Water cools the upper wall of a diffusion pump, so that oil vapour condenses there. Design the first length of its cooling tube. Heights are from the axis of the water inlet socket. Angles run anticlockwise from above.
- Wall: upright steel shell, 456.8 mm outside. The tube is soldered to it, after being lowered over it from above.
- Socket: a 26 mm stem stands out of the shell at 180°.
- Start: a tube of 15 × 1.5 arrives at 193°, height 93, 239 from the shell's axis.
- End: the next tube, also 15 × 1.5, begins at 155°, height −91, 245.5 from the axis. The joining sleeve is 18 across, and a torch must reach all round it.
- A gauge port begins at height 118.
- About 3.6 l/min at up to 4 bar.
- The workshop handles tube up to 6 m long.
- 150 a year.

Copper carries heat well, bends easily and takes solder. The tube is 15 × 1.5, to match its neighbours, and 4 bar stresses it by only 0.4 × 6 / 1.5 = 1.6 MPa.

It makes 3.8 turns. With its straight ends that is about 5.8 m, within the 6 m that the workshop can handle. The turns lie 0.15 mm off the shell, enough to lower the coil into place and thin enough for solder to fill.

The pitch is not even, because the socket's stem is in the way. Two turns descend by 37 each, then the tube drops 62 in half a turn. It passes about 13 mm above the stem and 26 below it. The wall there is warmer, which I accept.

At the end the tube leaves the shell on a tangent at 130° and bends by 25° towards the joint. The sleeve then stands 8 mm clear of the wall, and the flame gets behind it.

The part in build123d (millimetres):

```python
"""Top coil. Heights here are from the pump's foot, 963 below the axis of the water inlet socket."""

from itertools import pairwise, repeat
from math import acos, ceil, cos, degrees, radians, sin, sqrt
from build123d import *

def polar(radius, angle, z=0):
    return Vector(radius * cos(radians(angle)), radius * sin(radians(angle)), z)


INLET = dict(d=596.9, bore=457.2, t=25.4, circle=539.8, holes=16, hole=28.7, groove=474.7, width=9.4, depth=4.6)
SHELL_R = INLET["bore"] / 2 - 0.2
MAIN = MAIN_D, MAIN_T, MAIN_R = 15, 1.5, 36
SOLDER_GAP = 0.15
TEE_AT = 27
INLET_X = -SHELL_R - TEE_AT
COIL_R = SHELL_R + MAIN_D / 2 + SOLDER_GAP
COIL_TOP = 1056
COIL_START = 180 + degrees(acos(COIL_R / -INLET_X))
JOINT_ANGLE = 155
JOINT_SPAN = 25
JOINT_LEG = 32
UPPER_Z = 872
JOINT_R = (COIL_R - JOINT_LEG * sin(radians(JOINT_SPAN))) / cos(radians(JOINT_SPAN))
LEAVES = JOINT_ANGLE - JOINT_SPAN
TOP_LAY = [(0, COIL_START, COIL_TOP), (1, 0, 1052), (3, 0, 978), (3, 180, 916), (4, LEAVES, UPPER_Z)]
TOP_JOINT = polar(COIL_R, COIL_START, COIL_TOP) + polar(38, COIL_START - 90)


def wraps_of(lay, radii):
    """Stretches of one radius and pitch, each as [radius, from degrees, from place, to degrees, to place, centre]."""
    return [[r, 360 * n + a, z0, 360 * m + b, z1, Vector()] for r, ((n, a, z0), (m, b, z1)) in zip(radii, pairwise(lay))]


def before(wrap, length):
    return wrap[5] + polar(*wrap[:3]) - polar(length, wrap[1] + 90)


def beyond(wrap, length):
    return wrap[5] + polar(wrap[0], *wrap[3:5]) + polar(length, wrap[3] + 90)


def shell_coil(lay, lead=None, tail=None):
    """Unless they are given, its ends stand off to a joint."""
    first, last = (polar(JOINT_R, JOINT_ANGLE, z) for *_, z in (lay[0], lay[-1]))
    leg = polar(JOINT_LEG, JOINT_ANGLE + 90)
    return MAIN, lead or [first, first + leg], wraps_of(lay, repeat(COIL_R)), tail or [last - leg, last]


TOP_COIL = shell_coil(TOP_LAY, lead=[TOP_JOINT])


def bent(corners, radius):
    return Wire((FilletPolyline(corners, radius=radius) if len(corners) > 2 else Line(corners)).edges())


def two_arcs(p, s, q, t):
    """Two tangent arcs that leave p along s and reach q along t."""
    chord = q - p
    along = chord.dot(s + t)
    reach = chord.dot(chord) / (along + sqrt(along**2 + 2 * (1 - s.dot(t)) * chord.dot(chord)))
    a, b = p + s * reach, q - t * reach
    return [TangentArc(p, (a + b) / 2, tangent=s), TangentArc((a + b) / 2, q, tangent=b - a)]


def coil_runs(lead, wraps, tail, short=0):
    """The straights and bends before, between and after the wraps, as corners; they stop so much short of each wrap."""
    starts, ends = [before(wrap, short) for wrap in wraps], [beyond(wrap, short) for wrap in wraps]
    knees = [[p, p + polar((q - p).dot(polar(1, b[1])) / sin(radians(b[1] - a[3])), a[3] + 90), q] if b[1] > a[3] else []
             for (a, b), p, q in zip(pairwise(wraps), ends, starts[1:])]
    return [lead and [*lead, starts[0]], *knees, tail and [ends[-1], *tail]]


def wrap_path(radius, a0, z0, a1, z1, centre, late, early):
    """A helix in arcs, begun so much late and ended so much early."""
    slope, steps = (z1 - z0) / (a1 - a0), ceil(max((a1 - a0) / 120, abs(z1 - z0) / 16))
    first, last = a0 + degrees(late / radius), a1 - degrees(early / radius)
    angles = [first + (last - first) * i / steps for i in range(steps + 1)]
    stations = [(centre + polar(radius, a, z0 + slope * (a - a0)), polar(radians(radius), a + 90, slope).normalized()) for a in angles]
    return Wire([arc for a, b in pairwise(stations) for arc in two_arcs(*a, *b)])


def coil_path(radius, lead, wraps, tail, ease=1.5):
    """The centre line of a coil, eased where its pitch changes."""
    runs = coil_runs(lead, wraps, tail, ease)
    parts = [bent(runs[0], radius)] if lead else []
    for wrap, run in zip(wraps, runs[1:]):
        parts.append(wrap_path(*wrap, ease if parts else 0, ease if tail or wrap != wraps[-1] else 0))
        parts += [bent(run, radius)] if run else []
    eases = [arc for a, b in pairwise(parts) for arc in two_arcs(a @ 1, a % 1, b @ 0, b % 0)]
    return Wire([edge for part in parts for edge in part.edges()] + eases)


def water_tube(path, d, wall):
    with BuildPart() as tube:
        with BuildSketch(Plane(path @ 0, z_dir=path % 0)):
            Circle(d / 2)
            Circle(d / 2 - wall, mode=Mode.SUBTRACT)
        sweep(path=path)
    return tube.part


def coil(tube, lead, wraps, tail):
    d, wall, radius = tube
    return water_tube(coil_path(radius, lead, wraps, tail), d, wall)


result = coil(*TOP_COIL)
```
